- Carries the ratings of a painting robot on the flank of its cast base, where a fitter can read them.
- Eight lines of text with letters 3 mm high, up to 40 mm long, are printed on it later.
- The painted flank is flat there. The free field is 80 mm wide and 75 mm high, between a grease plug and the rounded edges of the casting.
- The wall behind is part of a sealed enclosure and mustn't be drilled.
- No load, but it is wiped with solvent and rags for years.
- 300 a year.

The wall mustn't be drilled, so the plate has no holes and is glued on over its whole back, about 2,100 mm².

Ordinary glue alone would insulate the plate from the earthed base, and a rag could charge it. Across 0.3 mm of glue and paint it would have about 190 pF, which at 2 kV holds 0.4 mJ, and solvent vapour can ignite from about 0.2 mJ. So a spot 10 mm across in the middle of its back is masked from the paint, and electrically conductive epoxy joins it to a bare spot on the flank, with the ordinary glue all round. The base's designer is asked to mask that spot on the flank, also 10 mm across, behind the middle of the plate. Both spots are rubbed bright just before gluing. To drain the charge, the joint must have less than 1 MΩ. Once the epoxy is hard, a meter checks this from the plate's edge, with a needle probe through the paint, to the base's earth terminal.

Eight lines at a pitch of 5 mm need 40 mm of height, and the longest line needs 40 mm of width. A plate of 48 x 44 mm takes both with a margin, and leaves more than 25 mm of the field free in each direction.

It is laser-cut from 1 mm aluminium 5052, which doesn't rust if a rag wears through the paint. At 300 a year a cutting program is enough, and a punch would have nothing to earn. The corners have a radius of 3 mm, so that rags don't catch and start to lift the plate. It is deburred, and painted all over but for the spot on its back, before printing.

The part in FreeCAD (millimetres):

```python
"""Rating plate."""

import FreeCAD as App
import Part
from FreeCAD import Vector


# A spot 10 across in the middle of the back, z = 0, stays free of paint: conductive epoxy earths the plate there
def make_rating_plate():
    sheet = Part.makeBox(48, 44, 1, Vector(-24, -22, 0))
    corners = [e for e in sheet.Edges if abs(e.Vertexes[0].Z - e.Vertexes[1].Z) > 0.5]
    return sheet.makeFillet(3, corners)


result = make_rating_plate()
Part.show(result)
```
